- Upright panel at each side of a drone's equipment bay; 6,000 a year. X runs aft from the nose, Z up from the ground.
- Wing tubes pass through at Z 193: 11.9 mm at X 290, pushing up with 167 N, and 9.9 mm at X 365, pushing down with 115 N. They alone locate the wing.
- Two 5 mm wing pins at X 312 and 340, Z 201. A connector at X 266, Z 194, with a 24 x 9 mm face and a 28 x 11.4 mm back, floats 0.5 mm each way just outside the panel. Plugging in the wing pushes its back against the panel, and its wires pass through.
- Cross plates, 2 mm thick, end in tabs 16 mm long that enter by 2 mm. Tray: Z 120 to 122, tabs at X 150, 207, 253, 335. Shelf: Z 176 to 178, at X 228, 335. Upright plates: from X 288.5, tab at Z 135; from X 400, at Z 156 and 188.
- Gear seat tenons, 16 x 2 mm, lie directly under the tray's tabs at X 207 and 253.
- Room: X 115 to 415, Z 104 to 214, except for a 3 x 3 mm carbon bar in the panel's plane, which comes from the front at Z 188.5 to 191.5 and ends at X 226. The panel is bonded to foam.

Most of the aircraft's concentrated loads meet in this panel, but they are modest. The main tube bears with 167 N on 12 x 2 mm, or 7 MPa. Birch plywood of 2 mm takes that, glues well to foam and is laser cut without tooling.

Fits decide what carries load. The tube holes are 12.1 and 10.1 mm, close on the tubes. The pin holes are 5.6 mm, and the connector floats outside the panel, so neither pins nor connector fight the tubes. The opening of 25 x 10 mm passes the connector's wires but not its back, which overlaps the edge by 1.5 mm at the ends and 0.7 mm above and below, so the panel takes the push of plugging in. The float of 0.5 mm leaves 0.2 mm of that at worst, so the opening must not grow.

Slots for the shelf and upright plates are 16.2 x 2.15 mm. Those at X 207 and 253 are 4 mm high and hold a tray tab with a gear tenon beneath it. The lower edge drops to Z 111 there, which leaves 7 mm of wood under the tenons and closes the slot.

Three windows of 54 x 42 mm, a 34 mm hole and a smaller window in front take out weight between the load paths.

The model, in CadQuery:

```python
"""Side frame, drawn flat: X is the brief's X, Y is the brief's Z, and the thickness runs along Z."""

import cadquery as cq

PLY = 2
TRAY_Z, TRAY_X = 120, (96, 362)
SHELF_Z = 176
BULKHEAD_X = 400
FLOOR_END, KEEL_Z = TRAY_X[1] + 2, 111
FRAME = [(122, TRAY_Z), (186, TRAY_Z), (195, KEEL_Z), (265, KEEL_Z), (274, TRAY_Z), (FLOOR_END, TRAY_Z), (408, 138), (408, 204), (376, 204), (366, 208), (284, 208), (276, 204), (246, 204), (228, 184), (170, 184), (122, 150)]
TAB, TRAY_TABS, SHELF_TABS, BULKHEAD_TABS = 16, (150, 207, 253, 335), (228, 335), (156, 188)
PACK_SIZE, PACK_X, PACK_TRAVEL = (143, 64, 43), 192, 25  # it slides so far each way to set the balance
STOP_X, STOP_H = PACK_X + PACK_SIZE[0] / 2 + PACK_TRAVEL, 26
SPAR_Z = 193
JOINERS = [(290, 12, 295), (365, 10, 250)]
PLUG_X = 266
PLUG_Z = 194
PLUG_SIZE = (24, 9)
FLOAT = 0.5
PIN_X = (312, 340)
PIN_Z = 201
PIN_D = 5


def plate(corners, r):
    """A polygon with rounded corners, as thick as the ply."""
    return cq.Workplane("XY").polyline(corners).close().extrude(PLY).edges("|Z").fillet(r)


def windows(points, width, height, r):
    """Rectangles with rounded corners, as thick as the ply."""
    return cq.Workplane("XY").pushPoints(points).rect(width, height).extrude(PLY).edges("|Z").fillet(r)


part = (
    plate(FRAME, 2)
    .pushPoints([(x, TRAY_Z) for x in TRAY_TABS])
    .rect(TAB + 0.2, 2 * PLY)
    .cutBlind(PLY)
    .pushPoints([(x, SHELF_Z + PLY / 2) for x in SHELF_TABS])
    .rect(TAB + 0.2, PLY + 0.15)
    .cutBlind(PLY)
    .pushPoints([(STOP_X + PLY / 2, TRAY_Z + PLY + STOP_H / 2), *[(BULKHEAD_X + PLY / 2, z) for z in BULKHEAD_TABS]])
    .rect(PLY + 0.15, TAB + 0.2)
    .cutBlind(PLY)
)
for x, d, _ in JOINERS:
    part = part.pushPoints([(x, SPAR_Z)]).circle(d / 2 + 0.05).cutBlind(PLY)

result = (
    part.pushPoints([(x, PIN_Z) for x in PIN_X])
    .circle(PIN_D / 2 + 0.3)
    .cutBlind(PLY)
    .cut(windows([(PLUG_X, PLUG_Z)], PLUG_SIZE[0] + 2 * FLOAT, PLUG_SIZE[1] + 2 * FLOAT, 2))
    .cut(windows([(x, 150) for x in (191, 255, 324)], 54, 42, 10))
    .cut(plate([(130, 129), (156, 129), (156, 164), (130, 146)], 4))
    .pushPoints([(376, 156)])
    .circle(17)
    .cutBlind(PLY)
)
```
